The circuit board of a disk drive is screwed under a cast base, with a 0.4 mm gap between them. Away from the screws the board can buzz and touch the metal; this part has to prevent both, at 5 to 55 °C.

With x from the centreline and y from the connector end, the flat gap starts at y = 35.8 mm. The board's left edge is at x = −47, but −43.3 below y = 44. Its right edge steps from x = 16.3 to −0.8 between y = 46 and 55, then slants from (−0.8, 73.7) to (−17.9, 83), and it ends at y = 90.3.

Obstacles in the gap are round: 3.8 mm at (−22.8, 48.5), 4.4 at (−41.5, 65.5), 5.4 at (−7.6, 73.8) and (−20.9, 87.5), and 2.1 at (−40.2, 87.5). A motor contact needs 4 mm round (−12.2, 76.6). Yearly need: 2,000,000.

A soft sheet that always stays squeezed does both jobs, so this is foam, 0.6 mm thick. In the 0.4 mm gap it is pressed by a third, which takes up small errors in the board's flatness without pushing hard on it.

It is cut with a steel-rule die in one piece, so it can be laid in a single move. The outline follows the board's edge a little inside it and covers most of the free area, from y = 37 to 89 mm.

A 3.8 mm hole fits over the round boss at (−22.8, 48.5) and places the sheet. The screw seat on the left gets an open notch 4.6 mm wide, since a hole there would leave only a thin strip of foam to tear. On the right, the edge slants from (−12, 70.5) to (−25, 80), so the motor contact and both large seats stay free.

CAD program (FreeCAD, mm):

```python
"""Cushion."""

import FreeCAD as App
import Part
from FreeCAD import Vector

PIVOT = (-22.8, 48.5)
CUSHION = [(-38, 37), (15, 37), (15, 45), (-2, 54.5), (-2, 69), (-12, 70.5), (-25, 80), (-25, 89), (-36.5, 89), (-38, 83),
           (-45.5, 80), (-45.5, 67.8), (-39.2, 67.8), (-39.2, 63.2), (-45.5, 63.2), (-45.5, 48), (-38, 45)]
CUSHION_T, CUSHION_HOLE = 0.6, 3.8

outline = Part.makePolygon([Vector(x, y, 0) for x, y in CUSHION + CUSHION[:1]])
cushion = Part.Face(outline).extrude(Vector(0, 0, CUSHION_T))
upright_edges = [e for e in cushion.Edges if e.BoundBox.ZLength > CUSHION_T / 2]
cushion = cushion.makeFillet(1.0, upright_edges)

hole = Part.makeCylinder(CUSHION_HOLE / 2, CUSHION_T + 2, Vector(*PIVOT, -1))
result = cushion.cut(hole)
Part.show(result)
```
